Two carbon rails, each 10 mm outside (+0/-0.1) and 8 mm inside, run under our drone and carry its payload and camera gimbal. I need one clamp that both hangs the rails from the hub and hangs the gimbal's plate from the rails.

Taking the rail's axis as datum, M3 pillars stand 10 mm outboard. The faces above and below the clamp are 8 mm from the axis, and one M3 screw runs through from face to face. Inboard, the gimbal's cover has its wall 10.5 mm from the axis and can sway up to 4 mm toward the rail.

The worst-placed clamp carries about 36 N in a 3 g landing, and the rail must not slide through it. There are eight on each aircraft, so 1,200 a year.

One screw already passes through every clamp to its pillar, so I let that screw do the gripping too. The block is 16 mm high, to fill the space between the two faces. It has a 10.02 mm bore for the rail and a 1.5 mm slit from the bore to the outboard end. Tightening the M3 screw, 10 mm from the rail's axis, to 0.3 N m narrows the slit until the jaws grip the rail, and fixes the clamp in one go. The slit must stay open: forcing it shut would crush the rail.

The inboard side is cut flat at 6.5 mm from the axis. A full 8 mm round would leave only 2.5 mm to a cover that can sway 4; the flat leaves 4, with nothing over. The wall there is still 1.5 mm thick, and its main load is the screw's pull, not the 36 N. At 0.3 N m an M3 screw pulls about 500 N. With the rail as fulcrum, the wall, 5.75 mm behind the axis, takes 500 × 10 / 5.75 = 870 N. Over 1.5 × 8 mm that is 73 MPa, against a yield of about 275 MPa. Closing the jaws adds bending. On a 9.9 mm rail they close by 0.12 mm, which bends the wall through 0.12 / 5.75 = 0.021 rad. Spread over about 4 mm of wall, that strains its faces by 0.75 × 0.021 / 4 = 0.39%, or some 270 MPa. Together with the pull, the outer face yields a little and the wall takes a slight set. It still holds, as the pull alone is far below yield, but four times that torque would yield it right through. The jaws press on the rail with 500 + 870 = 1,370 N from each side, so at a friction of 0.15 it takes about 410 N to slide it.

The rail's 1 mm wall has to bear that squeeze over a length of only 8 mm. A 10 mm rail fills the bore, which keeps it round; a 9.9 mm rail can flatten, and I have not shown that it survives. Before the clamps are ordered, one must be tightened to 0.3 N m on an offcut of 9.9 mm rail, and the offcut checked for cracks. If it cracks, the torque must come down. At half the torque, bending the wall takes about 50 N of the 250 N pull, and the other 200 N still press the jaws on the rail with 200 × 1,370 / 500 = 550 N, so it takes about 160 N to slide it.

At 8 mm thick the clamp comes from flat 6061-T6 bar: milled to outline, bored and slit. With 1,200 a year, it pays that one shape serves both places.

CAD program (build123d, mm):

```python
"""Rail clamp."""

from build123d import *

CLEAR = {2: 2.4, 2.5: 2.9, 3: 3.4, 4: 4.2}
LEAD_IN = 0.5
TUBE_PLAY = 0.02  # the clamps' bores are H7; the tubes are bought ground to +0, -0.1
RAIL_TUBE = (10, 8, 160)
CLAMP_H, CLAMP_T, CLAMP_SCREW, CLAMP_END, CLAMP_SLIT = 16, 8, 10, 14, 1.5
CLAMP_BACK = 6.5  # flat toward the gimbal, which sways 4 each way on its dampers
DOWN = (0, 0, -1)
ON_FLOOR = (Align.CENTER, Align.CENTER, Align.MIN)


def drill(places, way, diameter, depth, lead_in=0):
    """Holes in the part being built, from each place along way."""
    with Locations(*[Plane(origin=place, z_dir=way) for place in places]):
        Cylinder(diameter / 2, depth, align=ON_FLOOR, mode=Mode.SUBTRACT)
        if lead_in:
            Cone(diameter / 2 + lead_in, diameter / 2, lead_in, align=ON_FLOOR, mode=Mode.SUBTRACT)


with BuildPart() as clamp:
    with BuildSketch(Plane.XZ):
        Circle(CLAMP_H / 2)
        Rectangle(CLAMP_END, CLAMP_H, align=(Align.MIN, Align.CENTER))
        Rectangle(CLAMP_END, CLAMP_SLIT, align=(Align.MIN, Align.CENTER), mode=Mode.SUBTRACT)
        with Locations((-CLAMP_BACK, 0)):
            Rectangle(CLAMP_H, CLAMP_H, align=(Align.MAX, Align.CENTER), mode=Mode.SUBTRACT)
    extrude(amount=CLAMP_T / 2, both=True)
    drill([(0, CLAMP_T / 2, 0)], (0, -1, 0), RAIL_TUBE[0] + TUBE_PLAY, CLAMP_T, LEAD_IN)
    drill([(CLAMP_SCREW, 0, CLAMP_H / 2)], DOWN, CLEAR[3], CLAMP_H)

result = clamp.part
```
